Design the seat between a profile guide rail and the welded tube beam of a tool magazine. The datum is the beam's top face under the middle of the rail. The rail is 340 mm long and 28 mm wide, with five M8 screws 80 mm apart, the outer ones 10 mm from its ends; the screws reach 11 mm below the rail's foot. It must lie straight and take a roll moment of 110 N m from the blocks that run on it. Those blocks are 60 mm wide and pass 6 mm above the rail's foot. The beam's wall is 8 mm thick, with a rolled surface. We need 200 a year, for indoor use in wood dust.

A rolled tube face is not flat enough for a rail, and milling it would thin the wall that carries the load. A separate strip gives metal to cut. It is S235 flat bar, welded to the beam. The bed, shoulder and threads are machined after welding and stress relief, so the heat cannot spoil them.

The strip is 35 mm wide: 28 for the rail, 1 in front and a 6 mm shoulder behind. The rail is pushed against the shoulder, which makes it straight without a dial gauge. The shoulder stands 3.5 mm above the bed and so stays 2.5 mm below the passing blocks.

The bed is 6.5 mm thick. That alone is short for an M8 thread, so the holes go through and are tapped in line with the beam's wall, where the screws find another 4.5 mm.

The model, in build123d:

```python
"""Rail pad. Origin: under the middle of the rail."""

from build123d import *

BEAM_LEFT = -165
BEAM_RIGHT = 175
PAD_W, PAD_H, PAD_SHOULDER_W, PAD_SHOULDER_H = 35, 6.5, 6, 3.5  # the rail lies against the shoulder
BEAM_L = BEAM_RIGHT - BEAM_LEFT
RAIL_W = 28
RAIL_PITCH = 80
RAIL_SCREWS = 5
PAD_Y = RAIL_W / 2 + PAD_SHOULDER_W - PAD_W / 2
UP = (Align.CENTER, Align.CENTER, Align.MIN)
RAIL_X = [RAIL_PITCH * (i - (RAIL_SCREWS - 1) / 2) for i in range(RAIL_SCREWS)]

with BuildPart() as pad:
    with Locations((0, PAD_Y)):
        Box(BEAM_L, PAD_W, PAD_H, align=UP)
    with Locations((0, (RAIL_W + PAD_SHOULDER_W) / 2, PAD_H)):
        Box(BEAM_L, PAD_SHOULDER_W, PAD_SHOULDER_H, align=UP)
    with Locations([(x, 0) for x in RAIL_X]):
        Hole(8 / 2)

result = pad.part
```
